We need the nose that joins a drone's fuselage to its camera; 60 a year. Origin: deck surface amidships, x left, y aft, z up, mm.

- Deck: ends at y −110; M3 threads at (±30.5, −70.5) and (±30.5, −96). A frame plate's edge runs at 45° forward from (0, −24).
- Connector, 15 × 5, potted at (0, −50).
- Satellite receiver, 25 square, at (0, −73), kept dry; screws at (10, −63) and (−10, −83).
- Camera: four dampers at (±21.5, −150) and (±21.5, −180), their 4 mm necks gripping 1.5 mm. Its 30 mm housing hangs between them and enters from the front.
- Hatch over the receiver: M2 from below at (0, −40), (±16.5, −72). Camera cap: 2.2 mm screws from below at (±30.5, −186), hooks 8 wide at x ±14, y −140.
- Two leads, connector to camera; a 12 × 7 compass board, its sensor at least 40 mm from them.

Load: 5 N down at y −165. Rain.

One body has to hold a dry room, an open bay and a covered way for leads. Sintered PA12 makes all three without a mould, and paint closes its pores.

It is 73 mm wide and 13 high. The receiver's room has a 1.6 mm floor. Grooves 1.3 mm deep above and below take 2 mm foam, against hatch and deck.

Ahead of the deck a 48 mm window leaves two rails, each 12.5 mm wide. The left one is bored 5 × 7.8 mm for the leads; the right one has a blind slot for the compass, whose sensor lies some 48 mm from them. The bore joins the dry room to the open bay, so a slit rubber seal, 5.6 × 8.4 mm and 4 mm thick, is laid round the leads and squeezed into its mouth at the bay; without it rain reaches the receiver. At the window's rear edge the camera's 5 N × 53 mm gives about 0.4 MPa, so the rails could be slim.

The bay's floor is 3 mm, counterbored from below to the 1.5 mm that the dampers grip. A 33 mm slot, open at the front, lets the 30 mm housing in and leaves it 1.5 mm each side to swing.

The model, in CadQuery:

```python
"""Nose carrier. Holds the satellite receiver at its root, and reaches past a window to the bay that the gimbal hangs in."""

import math
import cadquery as cq

PRINT_BOND = 0.3
WALL = 1.6
RIM_W = 4.4
GROOVE_IN = 1
GROOVE_W = 2.6
GROOVE_DEEP = 1.3
DECK_PLUG = (15, 5)
DECK_PLUG_Y = -50
NOSE_W, NOSE_H, NOSE_TIP, NOSE_SHOULDER = 73, 13, -199.5, -190
NOSE_APEX, NOSE_RAKE, NOSE_STEP, NOSE_HOLE = -24.6, 3.4, 1.5, (33, 8)
NOSE_SCREWS = [(x, y) for y in (-70.5, -96) for x in (30.5, -30.5)]
NOSE_SEAT = 6
WINDOW_W, WINDOW_REAR, WINDOW_BOW, WINDOW_FRONT = 48, -112, 6, -137
HATCH_W = 49
HATCH_FRONT = -95.5
HATCH_BOW = 2.5
HATCH_SCREWS, HATCH_SEAT = [(0, -40), (16.5, -72), (-16.5, -72)], 2.5
CAP_REAR = -138
TONGUE_W = 36
CAP_SCREWS, CAP_SEAT = [(30.5, -186), (-30.5, -186)], 8.5
CAP_HOOK_XS, CAP_HOOK_W, CAP_HOOK, CAP_HOOK_T = (14, -14), 8, 1.5, 1.6
BAY_FLOOR, BAY_WALL, NECK_SLOT = 3, 2, 33
TUNNEL_SIZE, TUNNEL_H, TUNNEL = (5, 7.8), 6.9, [(13, -86), (28.7, -114), (28.7, -143)]  # plugs pass through it
GNSS_Y = -73
GNSS_H = 7.2
GNSS_SCREWS = [(10, 10), (-10, -10)]
COMPASS, COMPASS_H, COMPASS_SLOT_H, COMPASS_WAY = (12, 7), 7.4, 3, [(-14, -85.5), (-30, -113.5)]  # a blind slot opposite the tunnel
YAW_Y = -165
YAW_TAIL = 16
BASE_T = 1.5
DAMPER_NECK = 4
DAMPER_D = 7
DAMPERS = [(x, y) for x in (21.5, -21.5) for y in (15, -15)]
CLEAR = {1.6: 1.8, 2: 2.4, 2.2: 2.5, 2.5: 2.9, 3: 3.4, 5: 5.5}
PILOT = 1.7  # for 2.2 mm tapping screws


def both_sides(half):
    """The corners of an outline that is symmetric about x = 0, from those of one half."""
    return half + [(-c[0], *c[1:]) for c in half[::-1] if c[0]]


def outline(corners, inset=0.0):
    """A wire through corners (x, y) or (x, y, radius), shrunk all round by the inset."""
    face = cq.Face.makeFromWires(cq.Wire.makePolygon([cq.Vector(c[0], c[1], 0) for c in corners], close=True))
    for x, y, *radius in corners:
        if radius:
            corner = min(face.Vertices(), key=lambda v: math.dist(v.toTuple(), (x, y, 0)))
            face = face.fillet2D(radius[0], [corner])
    wire = face.outerWire()
    return wire.offset2D(-inset)[0] if inset else wire


def slab(wire, low, high):
    """Extrudes an outline between two heights."""
    return cq.Workplane("XY").add(wire).toPending().extrude(high - low).translate((0, 0, low))


def block(width, depth, at, low, high):
    return cq.Workplane("XY", origin=(*at, low)).rect(width, depth).extrude(high - low)


def slot(a, b, width, low, high):
    """A slot whose ends are centred on a and b."""
    angle = math.degrees(math.atan2(b[1] - a[1], b[0] - a[0]))
    return (
        cq.Workplane("XY", origin=((a[0] + b[0]) / 2, (a[1] + b[1]) / 2, low))
        .slot2D(math.dist(a, b) + width, width, angle)
        .extrude(high - low)
    )


def pins(spots, d, low, high):
    """Cylinders between two heights, for bosses and holes."""
    return cq.Workplane("XY", origin=(0, 0, low)).pushPoints(spots).circle(d / 2).extrude(high - low)


def nose_front(rear):
    """The nose's plan, from the corners of one half of its rear end."""
    return both_sides([(TONGUE_W / 2, NOSE_TIP, 20), (NOSE_W / 2, NOSE_SHOULDER, 7), *rear])


def nose_plan(apex):
    """The middle of its rear face, under the hatch, stands proud of the shoulders."""
    step = HATCH_W / 2
    return outline(nose_front([(NOSE_W / 2, apex - NOSE_STEP - NOSE_W / 2, 1.5), (step, apex - NOSE_STEP - step), (step, apex - step), (0, apex, 8)]))


def hatch_plan(inset=0.0):
    apex = NOSE_APEX - NOSE_RAKE
    return outline(both_sides([(0, HATCH_FRONT + HATCH_BOW, 60), (HATCH_W / 2, HATCH_FRONT, 4.6), (HATCH_W / 2, apex - HATCH_W / 2, 6), (0, apex, 8)]), inset)


def cap_plan(inset=0.0):
    return outline(nose_front([(NOSE_W / 2, CAP_REAR, 5)]), inset)


dampers, receiver = [(x, y + YAW_Y) for x, y in DAMPERS], [(x, y + GNSS_Y) for x, y in GNSS_SCREWS]

window = outline(both_sides([(WINDOW_W / 2, WINDOW_FRONT, 3), (WINDOW_W / 2, WINDOW_REAR, 4), (0, WINDOW_REAR + WINDOW_BOW + 1.5, 55)]))
top = nose_plan(NOSE_APEX - NOSE_RAKE).moved(cq.Location(cq.Vector(0, 0, NOSE_H)))
nose = (
    cq.Workplane(obj=cq.Solid.makeLoft([nose_plan(NOSE_APEX), top], True))
    .cut(slab(window, 0, NOSE_H))
    .cut(pins(NOSE_SCREWS, CLEAR[3], 0, NOSE_H))
    .cut(pins(NOSE_SCREWS, 6, NOSE_SEAT, NOSE_H))
)
x, height = NOSE_HOLE
for side in (1, -1):
    shoulder = cq.Plane(
        origin=(side * x, NOSE_APEX - NOSE_STEP - NOSE_RAKE * height / NOSE_H - x, height),
        xDir=(0, 0, 1),
        normal=(side, 1, 0),
    )
    nose = nose.cut(cq.Workplane(shoulder).workplane(offset=-3.5).circle(3.4 / 2).extrude(5.5))

# Receiver's room
nose = nose.cut(slab(hatch_plan(RIM_W), WALL, NOSE_H))
for low in (0, NOSE_H - GROOVE_DEEP):  # one gasket bears on the deck, and one on the hatch
    groove = slab(hatch_plan(GROOVE_IN), low, low + GROOVE_DEEP).cut(
        slab(hatch_plan(GROOVE_IN + GROOVE_W), low, low + GROOVE_DEEP)
    )
    nose = nose.cut(groove)
nose = (
    nose.union(pins(HATCH_SCREWS, 7.6, 0, HATCH_SEAT + 3))
    .cut(pins(HATCH_SCREWS, 4.4, 0, HATCH_SEAT))
    .cut(pins(HATCH_SCREWS, CLEAR[2], 0, NOSE_H))
    .union(pins(receiver, 5, 0, GNSS_H))
    .cut(pins(receiver, PILOT, 1, GNSS_H))
)

# A collar in which one half of the connector between hull and nose is potted
nose = nose.union(
    block(*[size + 2.4 for size in DECK_PLUG], (0, DECK_PLUG_Y), 0, 3).edges("|Z").fillet(1)
).cut(block(*[size + PRINT_BOND for size in DECK_PLUG], (0, DECK_PLUG_Y), 0, 3))

mouth, end = COMPASS_WAY
compass_seat = cq.Plane(
    origin=(*end, COMPASS_H), xDir=(mouth[0] - end[0], mouth[1] - end[1], 0), normal=(0, 0, 1)
)  # the slot's end, its x toward the mouth
nose = nose.cut(
    cq.Workplane(compass_seat)
    .rect(math.dist(mouth, end), COMPASS[1] + PRINT_BOND, centered=(False, True))
    .extrude(COMPASS_SLOT_H)
)

# Gimbal's bay
nose = (
    nose.cut(slab(cap_plan(BAY_WALL), BAY_FLOOR, NOSE_H))
    .cut(slot((0, NOSE_TIP), (0, YAW_Y + YAW_TAIL / 2), NECK_SLOT, 0, NOSE_H))
    .cut(block(TONGUE_W + 0.4, 4.2, (0, NOSE_TIP + 1.1), 0, NOSE_H))
    .cut(pins(dampers, DAMPER_NECK, 0, BAY_FLOOR))
    .cut(pins(dampers, DAMPER_D + 0.4, 0, BAY_FLOOR - BASE_T))
    .union(pins(CAP_SCREWS, 7, 0, CAP_SEAT))
    .cut(pins(CAP_SCREWS, 4.4, 0, CAP_SEAT - 3))
    .cut(pins(CAP_SCREWS, CLEAR[2], 0, CAP_SEAT))
)
for x in CAP_HOOK_XS:
    nose = nose.cut(
        block(CAP_HOOK_W + 0.6, 2 * CAP_HOOK + 0.4, (x, CAP_REAR - BAY_WALL), NOSE_H - 2 * CAP_HOOK_T - 0.4, NOSE_H - CAP_HOOK_T)
    )
for a, b in zip(TUNNEL, TUNNEL[1:]):
    nose = nose.cut(slot(a, b, TUNNEL_SIZE[0], TUNNEL_H - TUNNEL_SIZE[1] / 2, TUNNEL_H + TUNNEL_SIZE[1] / 2))

result = nose
```
